Four rims a year for a rover that drives on loose, abrasive soil. Each stands with its axle 125 mm above the ground. Datum: the wheel's middle plane on the axle line; outboard is positive.

Thirty tread bars lie across the outside, evenly spaced, each 150 mm long, 12.7 mm wide and 5 mm high. Three M3 screws hold each bar, at 0 and ±69 mm, and reach 3 mm below its underside.

The hub has a 128 mm spigot from 7 to 10 mm. Its 158 mm flange faces inboard at 10 mm, with six M5 threads on a 146 mm circle; the screws enter from the inboard side. The drive passes into the wheel from inboard, so that side stays open.

Load: 400 N on one bar in a jolt, and 50 N·m of peak torque.

An axle height of 125 mm less 5 mm of tread gives a 240 mm outside diameter, and the bars set the width at 150 mm. The wall is 3 mm, which gives each M3 screw six turns of thread, so no nuts are needed inside.

One inner web, 3 mm thick, meets the hub's flange. It lies from 7 to 10 mm outboard, so the middle row of screws, at 0, misses it and the load still passes close to the wheel's centre. Its 128 mm bore centres the rim on the spigot. At 50 N·m each of the six M5 screws carries only 114 N.

I turn rim and web in one piece from thick 6061 tube. Much of it becomes chips, but for four rims that is simpler than rolling and welding, and the rim runs true. The 90 tread holes are drilled in an indexing jig.

CAD program (FreeCAD, mm):

```python
"""Wheel rim."""

import math
import FreeCAD as App
import Part
from FreeCAD import Vector

CLEAR = {3: 3.4, 4: 4.5, 5: 5.5, 6: 6.6, 8: 9}
RIM_D, RIM_W, RIM_WALL = 240, 150, 3
GROUSERS = 30
GROUSER_SCREWS = (-69, 0, 69)
WEB_AT, WEB_T, WEB_BORE, WEB_PCD, WEB_SCREWS = 7, 3, 128, 146, 6  # measured outward from the wheel's middle
UP = Vector(0, 0, 1)


def sin(degrees):
    return math.sin(math.radians(degrees))


def cos(degrees):
    return math.cos(math.radians(degrees))


def circle(d, count, z, start=0):
    """A bolt circle about z."""
    return [Vector(d / 2 * cos(start + 360 * k / count), d / 2 * sin(start + 360 * k / count), z) for k in range(count)]


def radial(d, count, z, start=0):
    """Spots round a cylinder, each with its outward direction."""
    return list(zip(circle(d, count, z, start), circle(2, count, 0, start)))


def section(points, edge=0.4):
    """A turned piece's half section from (diameter, z) points that run anticlockwise; square outer corners are chamfered."""
    corners, out = [Vector(d / 2, 0, z) for d, z in points], []
    for before, here, after in zip(corners[-1:] + corners, corners, corners[1:] + corners[:1]):
        a, b = here - before, after - here
        shortest = min(a.Length, b.Length)
        a.normalize()
        b.normalize()
        if edge and here.x > 0 and shortest > 2.2 * edge and a.cross(b).y < -0.99:
            out += [here - a * edge, here + b * edge]
        else:
            out.append(here)
    return Part.Face(Part.makePolygon(out + out[:1]))


bore, half = RIM_D - 2 * RIM_WALL, RIM_W / 2
profile = section([(bore, -half), (RIM_D, -half), (RIM_D, half), (bore, half), (bore, WEB_AT + WEB_T), (WEB_BORE, WEB_AT + WEB_T), (WEB_BORE, WEB_AT), (bore, WEB_AT)])
part = profile.revolve(Vector(0, 0, 0), UP, 360)

holes = [Part.makeCylinder(CLEAR[5] / 2, WEB_T + 2, spot - UP, UP) for spot in circle(WEB_PCD, WEB_SCREWS, WEB_AT)]
for z in GROUSER_SCREWS:
    for spot, way in radial(RIM_D, GROUSERS, z, -90):
        holes.append(Part.makeCylinder(3 / 2, RIM_WALL + 2, spot - way * (RIM_WALL + 1), way))  # tapped for the grousers
part = part.cut(holes)

result = part
Part.show(result)
```
